Each side of a mobile robot's base needs a removable outer panel, 200 a year in all. Measured rearward from the base's centre and up from the ground, it fills the side between skirts that end at −521.5 and begin at 575.5, above a floor plate at 100. It reaches up to 525, and behind 410 up to the deck at 825. Posts have M5 threads at −506 (126, 323 and 480 up) and at 560 (the same, and 540 and 795); a cleat has them at 2 and 32, 126 up. It carries a stop button's 92 mm square pocket at (490, 735), with M3 screws on a 100 mm square, and a 59 x 89 mm service flap at (490, 610), with M4 screws 54 mm above and below. It also carries an earth lead at (434, 565) and a filter mat, 164 x 146 mm, at (266, 443), which needs 90 cm² of air. Pallet trucks knock it.

This panel will be dented and replaced, so it should be cheap to stock and quick to change. I keep it flat, without folds: one cut piece then serves left and right, since turning it over makes the other hand. Its nuts and stud stand on the inner face and fix the hand once they are pressed in, so finished spares are kept for both sides. It is 2 mm DC01, laser-cut and powder coated.

The outline is an L, low in front and full height at the rear, with 1 mm left to the skirts and the floor plate. Ten 5.5 mm holes take the M5 screws.

In front of the filter mat are two columns of 22 slots, 66 x 3.2 mm. They open 2 × 22 × 66 × 3.2 = 93 cm², and are too narrow for a finger. The pocket and the flap each have a window, with holes round it for self-clinching nuts, because 2 mm sheet is too thin for a good thread. A 6 mm hole takes the earth stud. Powder coat insulates, so the stud's thread and a 16 mm circle round it on the inner face are masked, and the earth lead's lug lies on bare steel.

The model, in CadQuery:

```python
"""Side panel."""

import cadquery as cq

SIDES = (-1, 1)
CLEAR = {3: 3.4, 4: 4.5, 5: 5.5, 6: 6.6, 8: 9, 10: 11, 12: 13.5, 16: 17.5}
CLINCH = {3: (4.2, 6.3, 1.5), 4: (5.4, 7.9, 2)}  # self-clinching nuts: hole, body, height


def corners_of(length, width, x=0, y=0):
    return [(x + a * length / 2, y + b * width / 2) for a in SIDES for b in SIDES]


CLEARANCE, PLATE, LEDGE_Z, DECK_Z = 80, 20, 525, 825
FLOOR_Z = CLEARANCE + PLATE
SHEET = 2
FRONT_SEAM = -521
REAR_SEAM = 575
TOWER_Y = 410
POST_PITCH = 30
SKIRT_SCREW_Z = (126, 323, 480)
BAND_SCREW_Z = (540, 795)
SIDE_CLEAT_Y = 17
STOP_Y = 490
STOP_Z = 735
FLAP_Z = 610
POCKET = 92
POCKET_HOLES = corners_of(100, 100, STOP_Y, STOP_Z)
FLAP_HOLES = [(STOP_Y, FLAP_Z - 54), (STOP_Y, FLAP_Z + 54)]
EARTH_STUD = (434, 565)

SIDE_PANEL_HOLES = ([(FRONT_SEAM + POST_PITCH / 2, z) for z in SKIRT_SCREW_Z] + [(REAR_SEAM - POST_PITCH / 2, z) for z in SKIRT_SCREW_Z + BAND_SCREW_Z]
                    + [(SIDE_CLEAT_Y + side * POST_PITCH / 2, SKIRT_SCREW_Z[0]) for side in SIDES])


def window(x, y, length, width, radius):
    """A cutter for a window with rounded corners."""
    return cq.Workplane("XY").center(x, y).rect(length, width).extrude(SHEET).edges("|Z").fillet(radius)


edge = [(FRONT_SEAM + 0.5, FLOOR_Z + 1), (REAR_SEAM - 0.5, FLOOR_Z + 1), (REAR_SEAM - 0.5, DECK_Z), (TOWER_Y + 0.5, DECK_Z), (TOWER_Y + 0.5, LEDGE_Z), (FRONT_SEAM + 0.5, LEDGE_Z)]
vents = [(y, 374 + 6.6 * k) for y in (226, 307) for k in range(22)]

result = (
    cq.Workplane("XY")
    .polyline(edge).close()
    .pushPoints(vents).rect(66, 3.2)
    .pushPoints(SIDE_PANEL_HOLES).circle(CLEAR[5] / 2)
    .pushPoints(POCKET_HOLES).circle(CLINCH[3][0] / 2)
    .pushPoints(FLAP_HOLES).circle(CLINCH[4][0] / 2)
    .pushPoints([EARTH_STUD]).circle(6 / 2)
    .extrude(SHEET)
    .cut(window(STOP_Y, STOP_Z, POCKET + 0.8, POCKET + 0.8, 10))
    .cut(window(STOP_Y, FLAP_Z, 60, 90, 6))
)
```
